Four hydraulic buffers stop a carriage at the ends of its track. Each stands against the inner face of an end plate, and this part holds it there from outside.

- End plate: 25 thick, with a 22 mm hole.
- Buffer: 3 kg, 60 mm body, with an M20 thread 28 deep in its back.
- In a crash the buffer's body pushes 26 kN straight into the plate, so this part only has to keep the buffer clamped and upright.
- It is fitted from outside, and may stand out by 12 at most.
- It stays in sight at the end of the machine, in a dusty hall, and gets no paint.
- Yearly need: 160.

The crash load goes through the buffer's body, so a plain screw in stainless 304 is strong enough, and it stays clean without paint.

Under the head it is 47 long: 25 through the plate and 22 into the buffer, which leaves 6 before the bottom of the thread. The head is 50 across, so it bears on a wide ring round the 22 hole, and only 8 high with a 1 mm chamfer.

A neck of 16.4 diameter and 6 long lies below the M20 thread's core, so the threading tool runs out before it reaches the head. The thread's tip is chamfered by 2.

The key fits a 10 mm hexagon, 6 deep. It is drilled deeper than that first, to make room for the broach's chips. All else is turned and threaded from bar in one chucking, then parted off.

The part in CadQuery (millimetres):

```python
"""Buffer screw."""

import math

import cadquery as cq

LEAD_IN = 1
CAP_D, CAP_T, CAP_THREAD, CAP_L, CAP_NECK_D, CAP_NECK_L, CAP_SOCKET_AF, CAP_SOCKET_L = 50, 8, 20, 47, 16.4, 6, 10, 6


def turned(points):
    """A solid of revolution about z from its (radius, z) corners."""
    return cq.Workplane("XZ").polyline(points).close().revolve(360, (0, 0, 0), (0, 1, 0))


def hexagon(across_flats):
    radius = across_flats / 2 / math.cos(math.radians(30))
    corners = [(radius * math.cos(math.radians(a)), radius * math.sin(math.radians(a))) for a in range(0, 360, 60)]
    return cq.Workplane("XY", origin=(0, 0, CAP_T)).polyline(corners).close()


r = CAP_THREAD / 2
screw = turned([(0, -CAP_L), (r - 2, -CAP_L), (r, 2 - CAP_L), (r, -CAP_NECK_L), (CAP_NECK_D / 2, -CAP_NECK_L), (CAP_NECK_D / 2, 0), (CAP_D / 2, 0), (CAP_D / 2, CAP_T - LEAD_IN), (CAP_D / 2 - LEAD_IN, CAP_T), (0, CAP_T)])
screw = screw.cut(hexagon(CAP_SOCKET_AF).extrude(-CAP_SOCKET_L))
chip_room = CAP_T - CAP_SOCKET_L - 2
screw = screw.cut(turned([(0, CAP_T), (CAP_SOCKET_AF / 2 - 0.05, CAP_T), (CAP_SOCKET_AF / 2 - 0.05, chip_room), (0, chip_room - 0.3 * CAP_SOCKET_AF)]))

result = screw
```
